A matched pair of angular-contact bearings holds a ball screw in its bracket. The pair gets its preload only when the outer rings are pressed together. This part does the pressing.

- Outer rings: 17 mm outside, with 0.3 mm edge chamfers. They stand 0.4 mm proud of the bracket's boss, which is 24 mm wide.
- Inner rings: 9.9 mm outside. They turn with the screw and must not be touched.
- Four 3.4 mm holes run through the boss, 14.6 mm long, on a 17 mm square about the axis. Only their far ends are open to a key.
- A locknut 3 mm thick and 10 mm across flats goes on the screw beyond this part, where a spanner must reach it. It clamps the inner rings through a collar, 9.5 mm outside and as long as this part is thick, which turns with the screw inside this part. A coupling begins 10 mm from the bearings' face.
- The bracket's floor is 27 mm below the axis.
- The screw thrusts with up to 560 N either way.
- It must survive screws tightened to the full torque usual for their size.
- Two per machine, 600 a year, for a clean enclosure.

The screws pull at the corners while the rings push back near the bore, so this small plate works in bending. It is 24 x 24 x 6 mm, milled from quenched and tempered 42CrMo4 and nickel-plated against rust, with the threads masked.

- **Clamping:** four M3 at 0.6 N m with thread lock give about 0.6 / (0.2 x 0.003) = 1000 N each. That is 4 kN against 560 N of thrust.
- **Material:** the stress beside the bore is estimated at 190 MPa, still to be tested. At the usual 1.1 N m it would rise in proportion to about 350 MPa. 6061-T6 yields near 276; this steel does not.
- **Bore:** 14.5 mm, so it bears on the outer rings only.
- **Threads:** they are in the plate, since the keys come from the boss's far side. A 20 mm screw fills 5 mm of them.
- **Thickness:** with the locknut outside, 6 + 3 = 9 mm leaves 1 mm before the coupling.
- **Gap:** the plate stays 0.4 mm off the boss, so all the force goes into the rings.

CAD program (build123d, mm):

```python
"""Bearing retainer. Stands clear of the boss. Its four screws take 0.6 N m and thread lock: 4 kN on the outer rings, and 190 MPa in its webs."""

from build123d import *

UP = (0, 0, 1)
RIGHT = (1, 0, 0)
FRONT = (0, -1, 0)
BACK = (0, 1, 0)
CUT = Mode.SUBTRACT
BOSS_W = 24
RETAINER_T = 6
RETAINER_PITCH = 17
SHOULDER_D = 14.5


def row(count, pitch, middle=0):
    return [middle + (k - (count - 1) / 2) * pitch for k in range(count)]


def pair(pitch, middle=0):
    return row(2, pitch, middle)


def grid(us, vs):
    return [(u, v) for u in us for v in vs]


def square(pitch):
    return grid(pair(pitch), pair(pitch))


def at_z(points, z):
    return [(x, y, z) for x, y in points]


def facing(point, way):
    return Plane(point, x_dir=BACK if way[0] else RIGHT, z_dir=way)


def block(xs, ys, zs, mode=Mode.ADD, radius=0, along=UP):
    """A rectangle extruded between limits, its corners rounded as seen along an axis."""
    dx, dy, dz = (abs(high - low) for low, high in (xs, ys, zs))
    wide, high, deep = {UP: (dx, dy, dz), RIGHT: (dy, dz, dx), FRONT: (dx, dz, dy)}[along]
    with BuildSketch(facing([sum(limits) / 2 for limits in (xs, ys, zs)], along)) as outline:
        RectangleRounded(wide, high, radius) if radius else Rectangle(wide, high)
    extrude(outline.sketch, deep / 2, both=True, mode=mode)


def pad(size, zs, at=(0, 0), radius=0, mode=Mode.ADD):
    block(pair(size[0], at[0]), pair(size[1], at[1]), zs, mode, radius)


def rods(points, way, d, length, mode=Mode.ADD):
    with Locations(*[facing(point, way) for point in points]):
        Cylinder(d / 2, length, align=(Align.CENTER, Align.CENTER, Align.MIN), mode=mode)


def disc(d, zs, mode=Mode.ADD):
    rods([(0, 0, zs[0])], UP, d, zs[1] - zs[0], mode)


def drilled(points, way, d, deep):
    rods(points, way, d, deep, CUT)


with BuildPart() as retainer:
    pad((BOSS_W, BOSS_W), (0, RETAINER_T), radius=2)
    disc(SHOULDER_D, (0, RETAINER_T), CUT)
    drilled(at_z(square(RETAINER_PITCH), 0), UP, 3, RETAINER_T)

result = retainer.part
```
